Cables in the foot of a press-line robot lie in an iron tray that is open on top. Fitters need to get in now and then; oil and water must stay out.

- Opening: 680 x 116, corners R15, in a level, as-cast face.
- Seal: sponge rubber frame, 8 wide and 6 thick, in a 4 deep rebate round the opening that measures 698 x 134 outside.
- Threads: M6, 12 deep, at (±357, ±75) and (0, ±75) from the opening's middle.
- IP67, so up to 1 m of water over it.
- One per robot, 150 robots a year.

A flat plate is enough, so it is laser-cut from 3 mm S235 with no bends and no threads.

It measures 734 x 168 and rests on the iron 17 to 18 mm wide all round the rebate. That stops it at the right height and squeezes the sponge from 6 to 4. Six 6.6 holes match the threads, 9 to 10 mm in from the edges, and the corners are rounded to R10.

A metre of water is 10 kPa. Across the 134 mm span that bends the plate with 0.01 x 134² / 8 / 1.5 = 15 MPa, and presses it onto its seal. The weak point is the 357 mm between screws on the long sides, where the sponge pushes the plate up a little. A dip test must show whether enough squeeze is left there.

The model, in build123d:

```python
"""Tray hatch."""

import math
from collections import namedtuple
from build123d import *

CLEARANCE = {3: 3.4, 4: 4.5, 5: 5.5, 6: 6.6, 8: 9, 10: 11, 12: 13.5, 16: 17.5, 20: 22}
Drilling = namedtuple("Drilling", "at d depth tap thread pitch ream", defaults=(0, 0, 0, False))


def up(at, by):
    return at * Pos(0, 0, by)


def corners(a, b):
    return [(a, b), (-a, b), (-a, -b), (a, -b)]


def chamfered(profile):
    """Points (r, z) or (r, z, chamfer) as a plain polygon."""
    points = []
    for before, p, after in zip(profile[-1:] + profile[:-1], profile, profile[1:] + profile[:1]):
        for q in (before, after) if len(p) > 2 else ():
            share = p[2] / math.dist(p[:2], q[:2])
            points.append((p[0] + (q[0] - p[0]) * share, p[1] + (q[1] - p[1]) * share))
        points += [p] * (len(p) == 2)
    return points


def turned(profile):
    """A half section (r, z), revolved about z."""
    with BuildPart() as part:
        with BuildSketch(Plane.XZ):
            Polygon(*chamfered(profile), align=None)
        revolve(axis=Axis.Z)
    return part.part.solid()


def sleeve(outer, inner, low, high, edge=0):
    """The half section of a ring or a disc."""
    cut = (edge,) * (edge > 0)
    return [(inner / 2, low, *cut * (inner > 0)), (outer / 2, low, *cut), (outer / 2, high, *cut), (inner / 2, high, *cut * (inner > 0))]


def looped(arcs):
    """A face from arcs (start, middle, end) and sharp corners (point,), with straight lines between them."""
    points, edges = [p for arc in arcs for p in arc], []
    if sum(a.cross(b).Z for a, b in zip(points, points[1:] + points[:1])) < 0:
        arcs = [arc[::-1] for arc in arcs[::-1]]
    for arc, following in zip(arcs, arcs[1:] + arcs[:1]):
        edges += [Edge.make_three_point_arc(*arc)] if len(arc) == 3 else []
        edges += [Edge.make_line(arc[-1], following[0])] if (arc[-1] - following[0]).length > 1e-6 else []
    return Face(Wire(edges))


def outline(*points):
    """A face from corners (x, y) or (x, y, radius)."""
    arcs = []
    for before, p, after in zip(points[-1:] + points[:-1], points, points[1:] + points[:1]):
        at = Vector(*p[:2])
        a, b = (Vector(*before[:2]) - at).normalized(), (Vector(*after[:2]) - at).normalized()
        half = math.acos(a.dot(b)) / 2
        r = p[2] if len(p) > 2 else 0
        arcs.append((at + a * r / math.tan(half), at + (a + b).normalized() * (r / math.sin(half) - r), at + b * r / math.tan(half)) if r else (at,))
    return looped(arcs)


def disc(d, x=0, y=0):
    return Pos(x, y) * Face(Wire.make_circle(d / 2))


def oblong(wide, high, r=0, x=0, y=0):
    return outline(*[(x + u, y + v, r) for u, v in corners(wide / 2, high / 2)])


def prism(at, face, low, high):
    return up(at, low) * Solid.extrude(face, (0, 0, high - low))


def cutter(feature):
    """What a drill, tap or mill takes away."""
    if isinstance(feature, Drilling):
        r = feature.d / 2
        mouth = [(feature.tap / 2, 1), (feature.tap / 2, -feature.thread), (r, -feature.thread)] if feature.tap else [(r, 1)]
        return feature.at * turned([(0, 1), *mouth, (r, -feature.depth), (0, -feature.depth - 0.6 * r)])
    at, shape, depth, lead, over = feature
    if isinstance(shape, Face):
        return prism(at, shape, -depth, over)
    outer, inner = (d / 2 for d in (shape if isinstance(shape, tuple) else (shape, 0)))
    if lead and inner:
        return at * turned([(0, over), (outer, over), (outer, -depth), (inner, -depth), (inner, -lead), (inner - lead, 0), (0, 0)])
    if lead:
        return at * turned([(0, over), (outer + lead, over), (outer + lead, 0), (outer, -lead), (outer, -depth), (0, -depth)])
    return at * turned(sleeve(2 * outer, 2 * inner, -depth, over))


def machine(*lists):
    """Takes the listed seats, faces and holes out of the part that is being built."""
    for features in lists:
        add([cutter(f) for f in features], mode=Mode.SUBTRACT)


HATCH_SCREWS = corners(357, 75) + [(0, 75), (0, -75)]
Plate = namedtuple("Plate", "face thick openings holes", defaults=((), ()))  # openings: what the laser cuts; holes: what is tapped after


def tray_hatch():
    return Plate(oblong(734, 168, 10), 3, [disc(CLEARANCE[6], *at) for at in HATCH_SCREWS])


plate = tray_hatch()

with BuildPart() as part:
    with BuildSketch():
        add(plate.face)
        for opening in plate.openings:
            add(opening, mode=Mode.SUBTRACT)
    extrude(amount=plate.thick)
    machine(*[plate.holes] * bool(plate.holes))

result = part.part
```
